We need a pin that ties the two fixed halves of a caster's swivel together for good, 200,000 a year. Measure depths from the caster's mounting face, along the swivel axis.

The upper half is a 2.3 mm steel plate with an 11 mm hole, its faces at 3.9 and 6.2 mm. Nothing may stand above the mounting face, and the plate is flat for 13 mm round the axis. The lower half is a 2 mm steel cup with a 10 mm hole, its faces at 12.7 and 14.7 mm. The 6.5 mm between the halves sets the play of two ball rows, so it must neither vary nor need setting. A fork with a 17 mm hole turns between them. The wheel passes below, so stay above 22 mm.

The worst load is a 284 N pull on the cup, 13.2 mm off the axis.

The 6.5 mm gap should be built into the pin, not set by whoever assembles it. A solid collar of that length does this: plate and cup are clamped against its two ends. At 15 mm across, it clears the turning fork by 1 mm all round.

The pin is cold headed from C10C wire, which suits the volume and is soft enough to rivet. The 11 mm shank is spread over the plate into a flat head, 18.5 mm across and 2.6 mm high, which ends 1.3 mm below the mounting face. The 10 mm tail is spread to 14 mm under the cup and ends 17.1 mm deep, clear of the wheel. Riveted ends leave no thread to work loose.

The tail is the weakest section. The off-centre pull bends it at 284 × 13.2 / 98 mm³ = 38 MPa and adds 4 MPa of tension, which is light work for this steel. Zinc plating protects it.

The part in CadQuery (millimetres):

```python
"""Kingpin, as riveted in place. z is the height above the floor; the caster's mounting face is at z = 93."""

import cadquery as cq

SHEET = 2.3  # plate and fork, both case hardened 0.4 deep for the balls
RECESS_Z = 89.1
HEAD_D, HEAD_H, PIN_EDGE = 18.5, 2.6, 0.6
PIN_D, PIN_COLLAR_D = 11, 15
TAIL_D, RIVET_D, RIVET_H = 10, 14, 2.4
CUP_T = 2
SEAT_Z = 80.3

pin = (
    cq.Workplane("XY", origin=(0, 0, SEAT_Z - CUP_T - RIVET_H))
    .circle(RIVET_D / 2)
    .extrude(RIVET_H)
    .faces(">Z")
    .workplane()
    .circle(TAIL_D / 2)
    .extrude(CUP_T)
    .faces(">Z")
    .workplane()
    .circle(PIN_COLLAR_D / 2)
    .extrude(RECESS_Z - SHEET - SEAT_Z)
    .faces(">Z")
    .workplane()
    .circle(PIN_D / 2)
    .extrude(SHEET)
    .faces(">Z")
    .workplane()
    .circle(HEAD_D / 2)
    .extrude(HEAD_H)
)

result = pin.faces("<Z or >Z").edges().fillet(PIN_EDGE)
```
